We need 1,000 toothed pulleys a year for a 1:1 belt drive; the same part goes on both shafts. The belt is HTD, 5 mm pitch, 20 mm wide and 380 mm long, good for 357 N. Shafts are 106 mm apart. For the tensioner, the plain loop over both pulleys must be 7.2 to 11.4 mm shorter than the belt.

Each pulley is drawn onto a slit sleeve with a 1:10 taper on diameter: 27.6 mm at the pulley's front face, our datum, growing to the rear. The sleeve's flange starts 25 mm behind the datum. Three M4 screws on a 38 mm circle come through it, end 16.5 mm behind the datum and do the drawing. One pulley of each pair also takes two pressed guide rings, 45 mm bore and 1.5 mm thick. Peak torque is 7.2 Nm at up to 3,000 rpm.

The loop fixes the tooth count: 380 - 2 x 106 leaves 168 mm, and 32 teeth use 160 mm, for 8 mm of slack. The pitch radius is 25.5 mm, so peak torque pulls 282 N, within the belt's 357 N.

It is turned from 6061-T6 bar, with taper and tip circle in one chucking so that the teeth run true. The tooth gaps are then milled along the axis. The toothed face is 21 mm wide for the 20 mm belt.

Each end has a 1.5 mm step of 45.06 mm diameter, a press fit for the rings. It lies just below the tooth roots, so the cutter runs out freely. Total length is 24 mm, which leaves 1 mm before the sleeve's flange for drawing up. At only 1 kN a screw, and 0.12 friction, the taper grips with about 30 Nm, less what closes the sleeve.

The model, in build123d:

```python
"""Pulley. With a seat for a guide ring at each end; only one pulley of each pair takes the rings."""

import math
from build123d import *

def circle_points(d, *angles):
    return [(d / 2 * math.cos(math.radians(a)), d / 2 * math.sin(math.radians(a))) for a in angles]


DRILL_POINT = 118
TAP_DRILL = {3: 2.5, 4: 3.3, 5: 4.2, 6: 5, 8: 6.8, 10: 8.5}
TEETH = 32
BELT_PITCH = 5
BELT_W = 20
PITCH_LINE = 0.57
PITCH_R = TEETH * BELT_PITCH / (2 * math.pi)
PULLEY_R = PITCH_R - PITCH_LINE
TOOTH_GAP_R = 1.6
TOOTH_GAP_DEPTH = 2.2
TOOTH_TIP_R = 0.45
PULLEY_FLANGE_T = 1.5
PULLEY_FACE = BELT_W + 1
PULLEY_STEP_D = 45
FLANGE_PRESS = 0.06
PULLEY_L = PULLEY_FACE + 2 * PULLEY_FLANGE_T
TAPER_D = 30
TAPER = 1 / 10
DRAW_PCD, DRAW_TAP_L, DRAW_DRILL_L = 38, 9, 12
DRAW_HOLES = circle_points(DRAW_PCD, 0, 120, 240)
PULLEY_HUB = [(0, 0), (PULLEY_STEP_D + FLANGE_PRESS, 0, 0.3), (PULLEY_STEP_D + FLANGE_PRESS, PULLEY_L, 0.3), (0, PULLEY_L)]
PULLEY_BORE = [(TAPER_D - TAPER * PULLEY_L, 0), (TAPER_D, PULLEY_L)]


def chamfered(outline):
    """The outline with each chamfer written out as its two corners."""
    out = []
    for k, (d, z, *size) in enumerate(outline):
        for other in (outline[k - 1], outline[(k + 1) % len(outline)]) if size else ():
            run = math.hypot((other[0] - d) / 2, other[1] - z)
            out.append((d + (other[0] - d) * size[0] / run, z + (other[1] - z) * size[0] / run))
        if not size and (not out or out[-1] != (d, z)):
            out.append((d, z))
    return out


def section(outline):
    """Half section of a turned outline, to revolve about Z."""
    with BuildSketch(Plane.XZ) as sketch:
        Polygon(*[(d / 2, z) for d, z in chamfered(outline)], align=None)
    return sketch.sketch


def filled(outline):
    """The outline closed along the axis."""
    return [(0, outline[0][1]), *outline, (0, outline[-1][1])]


def turned(outline):
    with BuildPart() as part:
        revolve(section(outline), Axis.Z)
    return part.part


def drilled(d, depth, thread=0, thread_depth=0):
    """What a drill, and a tap after it, take out below z = 0."""
    point = d / 2 / math.tan(math.radians(DRILL_POINT / 2))
    tapped = [(thread, 0), (thread, -thread_depth), (d, -thread_depth)] if thread else [(d, 0)]
    return turned([(0, 0), *tapped, (d, -depth), (0, -depth - point)])


def tapped(thread, thread_depth, depth):
    return drilled(TAP_DRILL[thread], depth, thread, thread_depth)


def pulley_teeth():
    with BuildSketch() as sketch:
        Circle(PULLEY_R)
        with PolarLocations(PULLEY_R - TOOTH_GAP_DEPTH + 2 * TOOTH_GAP_R, TEETH):
            SlotOverall(4 * TOOTH_GAP_R, 2 * TOOTH_GAP_R, mode=Mode.SUBTRACT)
        fillet([v for v in sketch.vertices() if math.hypot(v.X, v.Y) > PULLEY_R - 0.01], TOOTH_TIP_R)
    return sketch.sketch


with BuildPart() as part:
    revolve(section(PULLEY_HUB), Axis.Z)
    extrude(Plane.XY.offset(PULLEY_FLANGE_T) * pulley_teeth(), PULLEY_FACE)
    revolve(section(filled(PULLEY_BORE)), Axis.Z, mode=Mode.SUBTRACT)
    with Locations(*[(x, y, PULLEY_L) for x, y in DRAW_HOLES]):
        add(tapped(4, DRAW_TAP_L, DRAW_DRILL_L), mode=Mode.SUBTRACT)

result = part.part
```
